Floor and roof of an open cage that holds a small vacuum pump and a valve under a robot's electronics; 4,000 plates a year.
- Datum: the line through the two front posts; x to the rear, y from the middle.
- Posts: four, 5.5 mm hexagon with M3 threads, at x = 0 and 70, y = ±22.
- Two upright cradles stand between floor and roof: one fills x = 31 to 34, the other x = 61 to 63. Each has 8 mm wide tabs at y = ±14, 2 mm high at top and bottom.
- Foam between the cradles pushes them apart. Their outer faces must keep these places, since they hold the pump lengthwise.
- Load: pump and valve, 78 g together, with the pump's vibration.
- Room: 54 mm wide, from x = -7 to 82. The pump's and valve's leads come down just in front of it.
- Visible, indoors.

The load is under 1 N, so the plate mainly has to locate things. Laser-cut acrylic, 2 mm thick, comes off the machine with clean edges and needs no coating. The thickness equals the tabs' height, so they end flush.

The slots do the locating. Each is 0.4 mm longer and wider than its tab, for easy assembly, but the width's play lies wholly on the inner side. The outer edges are at x = 31 and 63, exactly at the cradles' outer faces. The foam pushes the cradles against these edges, so the play doesn't loosen the pump.

The plate is 78 x 52 mm with 4 mm corners, which leaves 2.3 mm round the 3.4 mm post holes and fits the 54 mm of room. Floor and roof need the same holes in the same places, so one plate serves as both.

The model, in CadQuery:

```python
"""Cage plate. Its underside lies on z = 0.

x runs to the rear from the robot's turning axis; the brief's datum, the line through the front posts, is at x = 64.
"""

import cadquery as cq


def corners(x, y):
    """Two places for each x, at y to either side."""
    return [(u, v) for u in x for v in (-y, y)]


SHEET = 2  # thickness of this plate and of the rear cradle
M3_CLEAR = 3.4
STACK_ROUND = 4
CAGE_POSTS = corners((64, 134), 22)
CAGE_X, CAGE_W = (60, 138), 52
PUMP_X = 100
PUMP_L = 25
CRADLE_TAB = 8
CRADLE_TAB_Y = 14
CUT_PLAY = 0.4
CRADLE_T = (3, SHEET)
PAD_SQUEEZED = 2
CRADLE_X = (PUMP_X - PAD_SQUEEZED - CRADLE_T[0], PUMP_X + PUMP_L)


def cage_plate():
    plate = (
        cq.Workplane("XY")
        .center(sum(CAGE_X) / 2, 0)
        .rect(CAGE_X[1] - CAGE_X[0], CAGE_W)
        .extrude(SHEET)
        .edges("|Z")
        .fillet(STACK_ROUND)
        .faces(">Z")
        .workplane(origin=(0, 0, 0))
        .pushPoints(CAGE_POSTS)
        .hole(M3_CLEAR)
    )
    for x, t, inward in zip(CRADLE_X, CRADLE_T, (1, -1)):  # the cradles bear on the slots' outer edges
        slots = (
            cq.Workplane("XY")
            .pushPoints(corners([x + (t + inward * CUT_PLAY) / 2], CRADLE_TAB_Y))
            .rect(t + CUT_PLAY, CRADLE_TAB + CUT_PLAY)
            .extrude(SHEET)
        )
        plate = plate.cut(slots)
    return plate


result = cage_plate()
```
